If a user presses a swinghandle's lever home before it is in line, its painted edge scrapes the painted dish; this piece sits under the lever, takes that contact instead and helps the lever into its pocket. From the shaft's axis along the lever, the lever's flat underside is 36.8 mm wide with 2.5 mm side walls, hollow between them, and has a boss with a 2.3 mm pilot hole on the centre line at y -54; lugs up to 26.4 mm wide hang down between y -75 and -64 and from y -23 upward. With the lever shut, two 10 mm posts of the dish, at y -25 and -39, and a latch up to 12 mm wide, from y -66 down, stand up past that underside on the centre line. The pocket is 38.5 mm wide at this depth, the handle works outdoors from -25 to +70 °C, and 20,000 are needed a year.

The piece must be softer than paint and slide well, so it is injection moulded in PA6, with its parting at the flat face that lies on the lever.

Two runners, 1.6 mm thick, follow the lever's edges from y -80 to -9. They stand 0.35 mm outside the lever, so they touch first, and still leave about 0.5 mm a side in the pocket. Their lower edges are chamfered 0.8 mm to lead the lever in.

A 14 mm web joins the runners under the boss. Before and behind it the piece is open, 27.8 mm wide, which lets the lugs, the posts and the latch through. Tongues 3 mm high stand 0.3 mm inside the lever's side walls and keep the guard from turning, so one 2.9 mm tapping screw through a 3.2 mm hole is enough.

The model, in CadQuery:

```python
"""Scratch guard. About the shaft's axis. Its sloping edges lead the lever into the pocket"""

import cadquery as cq

SHAFT_Y = 137.5
DRAFT = 1
LEVER_R = 18.4
SKIRT_Z = 17
WALL = 2.5
GUARD_T, GUARD_PROUD, GUARD_LEAD, GUARD_X, GUARD_ENDS = 1.6, 0.35, 0.8, 13.9, (-80, -9)
GUARD_Y, GUARD_WEB, GUARD_HOLE, TONGUE_H = -54, 14, 3.2, 3
SIDES = (1, -1)


def level(z):
    return cq.Workplane("XY", origin=(0, 0, z))


def rounded_rects(points, width, height, radius):
    return cq.Sketch().push(points).rect(width, height).reset().vertices().fillet(radius).reset()


low, high = GUARD_ENDS
guard = (
    level(SKIRT_Z)
    .placeSketch(rounded_rects([(0, (low + high) / 2)], 2 * (LEVER_R + GUARD_PROUD), high - low, 2))
    .extrude(-GUARD_T, taper=2 * DRAFT)
    .faces("<Z")
    .edges()
    .chamfer(GUARD_LEAD)
)

# open before and behind the web, for the lever's lugs and the dish's posts and latch
eyes = [(0, GUARD_Y + s * (GUARD_WEB + SHAFT_Y) / 2) for s in SIDES]
guard = guard.cut(
    level(SKIRT_Z)
    .placeSketch(rounded_rects(eyes, 2 * GUARD_X, SHAFT_Y, 2))
    .extrude(-GUARD_T, taper=-2 * DRAFT)
)
guard = guard.cut(
    level(SKIRT_Z)
    .center(0, GUARD_Y)
    .circle(GUARD_HOLE / 2)
    .extrude(-GUARD_T, taper=-2 * DRAFT)
)

# tongues inside the skirt
tongues = [(s * (LEVER_R - WALL - 0.3 - GUARD_T / 2), (low + high) / 2) for s in SIDES]
guard = guard.union(
    level(SKIRT_Z)
    .placeSketch(rounded_rects(tongues, GUARD_T, high - low - 6, 0.5))
    .extrude(TONGUE_H, taper=3 * DRAFT)
)

result = guard
```
